Two 6902 bearings carry a spindle that measures very small torques, so any preload on the balls would spoil the reading. Between their outer rings sits a spacer 26 mm long with a 22 mm bore. I need its partner between the inner rings.

The bearings have a 15 mm bore, and their inner rings measure 19.2 mm outside. The shaft's two journals are 15.01 mm, with 14.9 mm between them. The part has to pass over one journal before the second bearing is pressed down against it; allow 1,000 N for that press. Afterwards it turns with the shaft at up to 2,000 rpm and carries only the gauge's thrust, under 10 N.

The space is closed and lightly greased. 300 a year.

Length is what counts. If this sleeve were shorter than the outer one, the balls would be squeezed; if it were longer, an outer ring would stand off its spacer. So both are faced to one length of 26 mm as a pair.

The bore is 15.1 mm: it slips over the 15.01 mm journal and still sits closely on the shaft. The outside is 19 mm, just under the inner ring's 19.2 mm. It therefore supports nearly the whole ring face, never touches the shield, and runs 1.5 mm clear of the outer spacer.

The wall of almost 2 mm has 104 mm² of section, so pressing with 1,000 N gives about 10 MPa and doesn't shorten it noticeably.

It is turned from 420 stainless bar and passivated, because rust dust beside open-shielded bearings would add drag. Edges are chamfered 0.3 mm so that no burr lifts a ring off its face.

The part in build123d (millimetres):

```python
"""Inner spacer."""

from build123d import *

BEARINGS = {"688": (8, 16, 5, 10.6), "6902": (15, 28, 7, 19.2)}  # bore, outside, width, inner ring
BLOCK_Z = (-118, -76)
BLOCK_LIP = 2
SPINDLE_BEARING_Z = (BLOCK_Z[0], BLOCK_Z[1] - BLOCK_LIP - BEARINGS["6902"][2])
SPACER_Z = (SPINDLE_BEARING_Z[0] + BEARINGS["6902"][2], SPINDLE_BEARING_Z[1])
COLLAR_D = 19
UP = (0, 0, 1)
CUT = Mode.SUBTRACT
STANDING = (Align.CENTER, Align.CENTER, Align.MIN)


def rod(d, points, way, length, mode=Mode.ADD):
    with Locations(*[Plane(p, z_dir=way).location for p in points]):
        Cylinder(d / 2, length, align=STANDING, mode=mode)


def disc(d, z0, z1, mode=Mode.ADD):
    rod(d, [(0, 0, z0)], UP, z1 - z0, mode)


def shaft_sleeve(z0, z1):
    with BuildPart() as sleeve:
        disc(COLLAR_D, z0, z1)
        disc(BEARINGS["6902"][0] + 0.1, z0, z1, CUT)
        chamfer(sleeve.edges().filter_by(GeomType.CIRCLE), 0.3)
    return sleeve.part


result = shaft_sleeve(*SPACER_Z)
```
